The two folding blades of a drone's rotor turn on upright pins between a lower hub plate and this upper part. Datum: the rotor's axis and the hub plate's top face.

- Pins: 12 mm across, at x = ±35 mm, ending 18.5 mm above the plate, with a 0.5 mm chamfer and an M5 thread in the end.
- Two spacers, 8 mm across and 16 mm long, stand at x = ±12 mm over M4 threads in the plate.
- Between plate and cap each pin carries a 14 mm blade root and two 1 mm friction washers, 24 mm across. The washers' squeeze must not depend on how hard a screw is tightened.
- At about 3,000 rpm each blade pulls outward with 2.9 kN, shared equally by plate and cap.
- It should be light and balanced, and stand rain and crop chemicals.
- 6,000 a year.

Half of each blade's pull, about 1.5 kN, crosses this part from pin to pin. I mill it from 6061-T6 flat bar in two set-ups, because the two pin seats must be true to each other, and then anodise it.

Each seat is a 12 mm bore, 2.5 mm deep, in the underside. The M5 bolt pulls the seat's floor down on the pin's end, so the pin's length sets the 16 mm gap and with it the washers' squeeze. Less the pin's chamfer, the seat bears 1,500 / (12 x 2) = 63 MPa.

The bar is 96 x 26 mm and 6.5 mm thick. Round bosses bring it to 8 mm over the pins, where the seat and the bolt's countersink both cut in. Scallops in the sides save weight where little material is needed. The waist, 16 x 6.5 mm, carries 1,500 / 104 = 14 MPa. The shape is the same at both ends, so it balances, and all screw heads are sunk.

CAD program (build123d, mm):

```python
"""Hub cap. z = 0 is its underside, 16 mm above the hub plate's top face."""

from math import radians, tan
from build123d import *

CLEAR = {3: 3.4, 4: 4.5, 5: 5.5, 6: 6.6}  # ISO 273 clearance holes
HUB_END_R = 13
BLADE_OFFSET = 35
POST_X = 12
HUB_CAP_T = 8
HUB_CAP_STEP = 1.5
HUB_CAP_EDGE = 1
HUB_CAP_BOSS_R, HUB_CAP_SCALLOPS = 11.5, [(0, 21, 13), (24.5, 17.5, 7)]  # x, y and radius
BLADE_BOLT = 5
BLADE_PIN_D = 12
BLADE_PIN_SEAT = 2.5


def rod(start, way, d, length, draft=0):
    """A round bar or hole; with draft it narrows on its way."""
    plane = Plane(start, z_dir=way)
    return Solid.make_cone(d / 2, d / 2 - length * tan(radians(draft)), length, plane) if draft else Solid.make_cylinder(d / 2, length, plane)


def turned(profile, plane=Plane.XY):
    """The (radius, height) profile revolved about the plane's normal."""
    face = Face(Wire.make_polygon([(r, 0, z) for r, z in profile]))
    return Solid.revolve(face, 360, Axis.Z).moved(plane.location)


def countersink(at, way, d):
    """A through hole for an ISO 10642 head, entering at the point."""
    return turned([(0, 0), (1.12 * d, 0), (CLEAR[d] / 2, 1.12 * d - CLEAR[d] / 2), (CLEAR[d] / 2, 12), (0, 12)], Plane(at, z_dir=way))


def hub_cap_outline():
    with BuildSketch() as outline:
        SlotOverall(2 * (BLADE_OFFSET + HUB_END_R), 2 * HUB_END_R)
        for x, y, radius in HUB_CAP_SCALLOPS:
            with GridLocations(2 * x or 1, 2 * y, 2 if x else 1, 2):
                Circle(radius, mode=Mode.SUBTRACT)
        fillet(vertices().filter_by(lambda v: abs(v.X) < BLADE_OFFSET - 1), 2)
    return outline.sketch


HUB_BRIDGE_T = HUB_CAP_T - HUB_CAP_STEP

with BuildPart() as cap:
    with BuildSketch():
        add(hub_cap_outline())
    extrude(amount=HUB_BRIDGE_T)
    with BuildSketch(Plane.XY.offset(HUB_BRIDGE_T)):
        with GridLocations(2 * BLADE_OFFSET, 1, 2, 1):
            Circle(HUB_CAP_BOSS_R)
    extrude(amount=HUB_CAP_STEP)
    chamfer(edges().group_by(Axis.Z)[-1], HUB_CAP_EDGE)
    add([countersink((side * x, 0, z), (0, 0, -1), d) for x, z, d in ((BLADE_OFFSET, HUB_CAP_T, BLADE_BOLT), (POST_X, HUB_BRIDGE_T, 4)) for side in (1, -1)],
        mode=Mode.SUBTRACT)
    add([rod((x, 0, 0), (0, 0, 1), BLADE_PIN_D, BLADE_PIN_SEAT) for x in (BLADE_OFFSET, -BLADE_OFFSET)], mode=Mode.SUBTRACT)

result = cap.part
```
